Needed: the one member that carries the bending of a drone's V-tail from panel to panel. Both panels rise 32.5 degrees from level and are pulled off for transport.

Distances run along each panel from the V's apex. A plastic boss holds the member from 12 to 20 mm, in a round hole 4.1 mm across. From 20 to 108 mm the panel has a straight carbon sleeve with a 4.1 mm bore, which slides on and off by hand. Between the two bosses the way is free.

In a 4 g pull-out each panel is loaded with 15 N, square to its plane, 175 mm out. The aircraft works outdoors, and 2,000 are built a year.

Both panels load the member alike, so the moment runs straight through the middle, and one continuous rod avoids a joint there. It is 4 mm spring wire in stainless 301, cut off and bent once by 65 degrees.

If the bosses take no bending, the rod sees 15 N × 163 mm = 2.4 N m at the inner end of each. Over 6.3 mm³ that is 390 MPa, well within spring wire. A 3 mm rod would see more than 900 MPa.

The bend has a radius of 18 mm on the centreline and is over 11.5 mm from the apex, so the rod is already straight where the bosses begin at 12 mm. A radius of 20 mm would not be. Each arm reaches 80 mm out, which puts 60 mm into each sleeve. Chamfers of 0.5 mm lead the sleeves on.

CAD program (CadQuery, mm):

```python
"""Tail joiner. Spring wire, bent to the tail's V."""

import math
import cadquery as cq

TAIL_ANGLE = 32.5
TAIL_JOINER_D = 4
TAIL_JOINER_END = 80
TAIL_JOINER_R = 18
TAIL_JOINER_LEAD = 0.5

angle = math.radians(TAIL_ANGLE)
tip_x = TAIL_JOINER_END * math.cos(angle)
tip_z = TAIL_JOINER_END * math.sin(angle)

# where the bend meets the straight arms, and its lowest point
bend_x = TAIL_JOINER_R * math.sin(angle)
bend_z = bend_x * math.tan(angle)
bend_bottom = TAIL_JOINER_R / math.cos(angle) - TAIL_JOINER_R

path = (
    cq.Workplane("XZ")
    .moveTo(-tip_x, tip_z)
    .lineTo(-bend_x, bend_z)
    .threePointArc((0, bend_bottom), (bend_x, bend_z))
    .lineTo(tip_x, tip_z)
)

joiner = (
    cq.Workplane(cq.Plane(origin=(-tip_x, 0, tip_z), xDir=(0, 1, 0), normal=(tip_x, 0, -tip_z)))
    .circle(TAIL_JOINER_D / 2)
    .sweep(path)
    .faces("%PLANE")
    .edges()
    .chamfer(TAIL_JOINER_LEAD)
)

result = joiner
```
